Where the neck of a tap switch passes up through the painted cover of a sealed, oil-filled transformer, the joint must hold gas at up to 27 kPa and about 30 kPa of vacuum without care for decades. About the neck's axis, the switch body has a flat shoulder up to 60 mm across, and inside it a raised land, 42 mm across at its top and 42.2 mm at its foot, which bears on the cover's underside and leaves a gap of 2.5 mm over the shoulder. The gap is open to the tank on its outer side, where oil vapour may reach 100 °C, and 1,500 joints are made a year.

The gap is flat and the land sets its height, so a plain flat ring seals it. I cut it on a steel-rule die from 3 mm NBR sheet, a rubber that stands mineral oil.

From 3 mm down to 2.5 mm the ring is squeezed by 0.5/3 = 17%. The nut above cannot crush it further, because the land meets the cover first.

The hole is 42.5 mm, a little larger than the land, so the ring drops over it and is centred by it. Pressure in the tank acts on the ring's outer edge and pushes it inward, against the land, which backs it up.

Outside it measures 58 mm. That gives a sealing face 7.75 mm wide and keeps the free ring 1 mm inside the edge of the flat shoulder. Rubber hardly loses volume when it is squeezed; here it can spread outward into the open side of the gap.

The model, in CadQuery:

```python
"""Switch gasket."""

import cadquery as cq

SQUEEZE, FITTING_GAP = 0.18, 2.5  # squeeze aimed at, as a share of the free thickness, and height of the gap; the ring is drawn free, 3 thick
SWITCH_LAND_R = 21
BELL_TOP_R = 31


def free(gap):
    """Thickness of the flat seal that is squeezed into this gap."""
    return round(gap / (1 - SQUEEZE) * 2) / 2


outer_d = 2 * (BELL_TOP_R - 2)
inner_d = 2 * SWITCH_LAND_R + 0.5
gap = FITTING_GAP

result = (
    cq.Workplane("XY")
    .circle(outer_d / 2)
    .circle(inner_d / 2)
    .extrude(free(gap) / 2, both=True)
)
```
